This piece insulates one stator slot's copper from the steel core.

The core is 105 long. Seen from its axis, each slot has a round bottom of radius 3.35 centred at radius 61.5. Its sides lean 5° each and close to 4.7 apart at radius 50, where the slot ends in a narrow mouth. A separate closing strip will lap inside your piece between radius 51.6 and 54.5.

The slot holds 41 turns of three 0.6 mm enamelled wires, which bend away at both core ends. The insulation is tested at 1,800 V and must last at 155 °C. Varnish soaks the finished winding.

One motor has 36 slots; at 4,000 motors that makes 144,000 pieces a year.

Heat and voltage point to aramid paper, and 144,000 flat pieces a year to a steel-rule die. Each blank is then formed hot to the slot's round bottom.

I choose 0.25 mm. The test puts 1,800 / 0.25 = 7.2 kV on each millimetre, well below what aramid paper stands. The liner takes about 8 of the slot's 83 mm²; twice the thickness would take that again from the copper.

It is an open channel. Its legs follow the slot sides down to radius 50, which gives the closing strip the full lap up to 54.5. At 111 long it stands out 3 mm at each end, where the wires bend over the core's sharp edge.

The model, in CadQuery:

```python
"""Slot liner."""

from math import cos, radians, sin, tan
import cadquery as cq

CORE_L = 105
SLOTS = 36
SLOT_FOOT = 50
SLOT_CENTRE = 61.5
SLOT_R = 3.35
LINER_T = 0.25
CUFF = 3


def stator_slot(inset, foot):
    """The room between parallel-sided teeth: square at foot, round about centre."""
    lean = radians(180 / SLOTS)
    r = SLOT_R - inset
    x, y = SLOT_CENTRE - r * sin(lean), r * cos(lean)
    half = y - (x - foot) * tan(lean)
    return (
        cq.Workplane("XY")
        .moveTo(x, y)
        .lineTo(foot, half)
        .lineTo(foot, -half)
        .lineTo(x, -y)
        .threePointArc((SLOT_CENTRE + r, 0), (x, y))
        .close()
    )


length = CORE_L + 2 * CUFF

result = (
    stator_slot(0, SLOT_FOOT)
    .extrude(length)
    .cut(stator_slot(LINER_T, SLOT_FOOT - 1).extrude(length))
)
```
